Design the skin of a control panel on a lab pump. It seals the panel, frames a touch display and passes finger pressure to four switches.
- The panel is flat, 132 mm wide and 92 mm tall. Measure from its centre line and lower edge.
- Display glass: 76 × 56 mm, centred 48.5 up, flush with the panel, in a 77 × 57 opening. At least 70 × 50 must stay open to touch, and the gap round the glass must be covered.
- Switches at 47 mm either side, 38.5 and 63.5 up, behind 10 mm holes. Their buttons stand 0.5 mm proud of the panel, move 0.25 mm and need 1.6 N.
- Users wear gloves and must find the keys by feel; the lower pair is used most.
- Wiped with 70% ethanol daily.
- Quantity: 3,000 a year.

One unbroken film over the switches keeps liquid out, so the keys are raised in the film itself. PET of 0.254 mm stands ethanol and flexes enough for a 0.25 mm stroke. It is hot-embossed, then trimmed.

The pads rise 0.6 mm, which leaves 0.1 mm over the buttons, so no switch is held down at rest. Their rims slope at 45°, a shape the film can be drawn to and that wipes clean. The upper keys are 13 mm round. The lower pair, used most, is 24 mm long and upright, so a glove can tell them apart.

The window is 72 × 52 mm. Its rim laps 2 mm over the glass on every side and bridges the gap to the panel.

The outline is 116 × 77 mm with 5 mm corners. That leaves 4.5 mm of film outside each pad to bond to the panel. On the inner side 2 mm bonds before the display's opening begins.

The part in FreeCAD (millimetres):

```python
"""Overlay."""

import FreeCAD as App
import Part
from FreeCAD import Vector

OVERLAY, OVERLAY_R, OVERLAY_S, OVERLAY_T, WINDOW, WINDOW_S = (116, 77), 5, 45.5, 0.254, (72, 52), 48.5  # film of 0.010 inch
KEY_X = 47
KEY_D = 13
KEY_L = 24
KEY_H = 0.6
ROUND_KEY_S = 63.5
LONG_KEY_S = 38.5
KEYS = [(x, s) for x in (-KEY_X, KEY_X) for s in (ROUND_KEY_S, LONG_KEY_S)]


def rounded_plate(size, s, radius):
    width, height = size
    plate = Part.makeBox(width, height, OVERLAY_T, Vector(-width / 2, s - height / 2, 0))
    corners = [e for e in plate.Edges if e.BoundBox.ZLength > OVERLAY_T / 2]
    return plate.makeFillet(radius, corners)


def key_pads():
    r = KEY_D / 2
    top_r = r - KEY_H  # 45 degree sides
    half = (KEY_L - KEY_D) / 2
    up = Vector(0, 0, 1)

    pads = [Part.makeCone(r, top_r, KEY_H, Vector(x, s, 0)) for x, s in KEYS[::2]]
    for x, s in KEYS[1::2]:
        profile = Part.makePolygon([
            Vector(x - r, s - half, 0),
            Vector(x + r, s - half, 0),
            Vector(x + top_r, s - half, KEY_H),
            Vector(x - top_r, s - half, KEY_H),
            Vector(x - r, s - half, 0),
        ])
        middle = Part.Face(profile).extrude(Vector(0, 2 * half, 0))
        end = Part.makeCone(r, top_r, KEY_H, Vector(x, s + half, 0), up, 180)
        other_end = end.rotated(Vector(x, s, 0), up, 180)
        pads.append(middle.fuse([end, other_end]).removeSplitter())
    return pads


overlay = rounded_plate(OVERLAY, OVERLAY_S, OVERLAY_R)
overlay = overlay.cut(rounded_plate(WINDOW, WINDOW_S, 1))
overlay = overlay.fuse([pad.translated(Vector(0, 0, OVERLAY_T)) for pad in key_pads()]).removeSplitter()
overlay = overlay.cut(key_pads()).removeSplitter()

result = overlay
Part.show(result)
```
